This part holds a servo encoder's circuit board over its code disc and keeps dust off the disc. Heights start at the floor of a 46 mm round recess in the motor's bracket, and angles are in the board's own frame.

The floor has two 2.5 mm holes on radius 16, at 75° and 315°, and three screw heads, 4 mm across and 1.6 mm high, on the same radius at 0, 120 and 240°. The board is 46 mm across with its underside at 9.0 mm. It has 2 mm locating holes on radius 20.6 at 195° and 315°. M2 screws on radius 19.8 at 30, 150 and 270° pass through it into the bracket.

The disc, 33 mm across, turns between 5.5 and 6.5 mm. Its hub, already fitted, has a 20 mm flange. The sensor tolerates 0.2 mm of height error, and may stand 0.2 mm sideways off its track. 85 °C, 100,000 a year.

The board's height and position both depend on this part, so it is one moulding in glass-filled PBT, which stays stiff at 85 °C.

A 44.8 mm ring with a floor 1.2 mm thick encloses the disc. It leaves 0.6 mm in the recess, room for the gate's vestige, but only 0.2 mm at the three screw posts, which bulge 0.4 mm out of the ring; the gate must lie between them. The floor's hole is 21 mm, so the part passes over the hub's flange with 0.5 mm a side. Three 4.6 mm holes clear the screw heads and let the floor lie flat.

Three posts rise to 9.0 mm under the board's screws. The screws run through them into the bracket, so they clamp board and holder together and no thread is cut in plastic. The posts stand about 1 mm clear of the disc.

Two pegs below fit the bracket's holes and two above fit the board's, each with 0.03 mm of play and a lead-in. With four round pegs, a pair would enter only if its spacing, 27.7 mm below and 35.7 mm above, matched the holes within 0.03 mm, and a glass-filled moulding varies by about 0.1 mm. So one peg of each pair is a blade 0.8 mm thick with round ends, as wide as its round partner and square to the line between the two; the spacing may err by 0.13 mm. The round pegs are the two at 315°, only 4.6 mm apart, so shrinkage hardly shifts the board. Walls and posts have 1° of draft.

CAD program (CadQuery, mm):

```python
"""Encoder holder. Dust ring with posts for the board. Two pegs locate it in the bracket, and two more locate the board on it"""

import math
import cadquery as cq

LEAD_IN, EDGE, ROOT_R = 0.5, 0.3, 0.6  # chamfers; inside corners of castings and mouldings
SLIP = 0.03
CLEAR = {2: 2.4, 2.5: 2.9, 3: 3.4}  # clearance holes, ISO 273
FLOOR_Z = 51.5
RETAINER_SCREW_R = 16
GUIDE_D, GUIDE_H, GUIDE_A = 2.5, 1.2, (195, 315)  # lower pegs; the angles are in the motor's frame for the bracket's holes, and in the board's own frame for the board's
HUB_FLANGE_D = 20
HOLDER_D, HOLDER_WALL, POST_D, HEAD_HOLE = 44.8, 1.2, 4.8, 4.6  # the ring leaves room in the bracket's recess for its gate's vestige
HOLDER_HOLE = HUB_FLANGE_D + 1  # the holder goes on over the hub
BOARD_Z = 60.5
BOARD_SCREW_R = 19.8
BOARD_SCREW_A = 30
BOARD_PEG_D, BOARD_PEG_H, BOARD_PEG_R, PEG_POST_D = 2, 1.8, 20.6, 3.2
BLADE_T, BLADE_A = 0.8, sum(GUIDE_A) / 2  # one peg of each pair is a blade, square to the line between the two
ENCODER_A = -120
MOULD_DRAFT = 1


def slope(degrees):
    return math.tan(math.radians(degrees))


def polar(radius, degrees):
    return radius * math.cos(math.radians(degrees)), radius * math.sin(math.radians(degrees))


def circle_of(radius, count, start=0):
    return [polar(radius, start + k * 360 / count) for k in range(count)]


RETAINER_SCREWS = circle_of(RETAINER_SCREW_R, 3)
BOARD_SCREWS = circle_of(BOARD_SCREW_R, 3, BOARD_SCREW_A)
HOLDER_GUIDES = [polar(RETAINER_SCREW_R, a - ENCODER_A) for a in GUIDE_A]
BOARD_PEGS = [polar(BOARD_PEG_R, a) for a in GUIDE_A]


def turned(*points):
    """A solid of revolution about z, from a half section of (radius, z) points."""
    return cq.Workplane("XZ").polyline(points).close().revolve(360, (0, 0), (0, 1))


def guide_peg(d, high):
    """A moulded peg with its lead-in, for a hole of d."""
    return turned((0, 0), ((d - SLIP) / 2, 0), ((d - SLIP) / 2, high - LEAD_IN), (d / 2 - EDGE, high), (0, high))


def guide_blade(d, high):
    """A round peg's partner: as wide along x, but thin along y, where the moulding's spacing may err."""
    return (
        cq.Workplane("XY")
        .slot2D(d - SLIP, BLADE_T)
        .workplane(offset=high - LEAD_IN)
        .slot2D(d - SLIP, BLADE_T)
        .workplane(offset=LEAD_IN)
        .slot2D(d - 2 * EDGE, BLADE_T)
        .loft(ruled=True)
    )


high, lean = BOARD_Z - FLOOR_Z, (BOARD_Z - FLOOR_Z) * slope(MOULD_DRAFT)
outer, inner = HOLDER_D / 2, HOLDER_D / 2 - HOLDER_WALL - lean

holder = turned((HOLDER_HOLE / 2, 0), (outer, 0), (outer - lean, high), (inner + lean, high), (inner, HOLDER_WALL), (HOLDER_HOLE / 2, HOLDER_WALL))
posts = (
    cq.Workplane("XY")
    .pushPoints(circle_of(BOARD_SCREW_R + EDGE, 3, BOARD_SCREW_A))
    .circle(POST_D / 2 + EDGE)
    .pushPoints(BOARD_PEGS)
    .circle(PEG_POST_D / 2)
    .extrude(high, taper=MOULD_DRAFT)
)
holder = holder.union(posts)
floor = holder.faces("|Z").faces("<Z[1]").val()
holder = holder.newObject(floor.outerWire().Edges()).fillet(ROOT_R)

# The round pegs are the two at 315 degrees, close together, so that shrinkage hardly shifts the board
X_AXIS, Z_AXIS = ((0, 0, 0), (1, 0, 0)), ((0, 0, 0), (0, 0, 1))
holder = (
    holder
    .union(guide_peg(BOARD_PEG_D, BOARD_PEG_H).translate((*BOARD_PEGS[1], high)))
    .union(guide_blade(BOARD_PEG_D, BOARD_PEG_H).rotate(*Z_AXIS, BLADE_A).translate((*BOARD_PEGS[0], high)))
    .union(guide_peg(GUIDE_D, 2 * GUIDE_H).rotate(*X_AXIS, 180).translate((*HOLDER_GUIDES[0], 0)))
    .union(
        guide_blade(GUIDE_D, 2 * GUIDE_H)
        .rotate(*X_AXIS, 180)
        .rotate(*Z_AXIS, BLADE_A - ENCODER_A)
        .translate((*HOLDER_GUIDES[1], 0))
    )
)

screw_hole = cq.Solid.makeCone(CLEAR[2] / 2, CLEAR[2] / 2 + lean, high)
holder = holder.cut(cq.Workplane("XY").pushPoints(BOARD_SCREWS).eachpoint(lambda loc: screw_hole.moved(loc)))
holder = holder.cut(cq.Workplane("XY").pushPoints(RETAINER_SCREWS).circle(HEAD_HOLE / 2).extrude(high))

result = holder
```
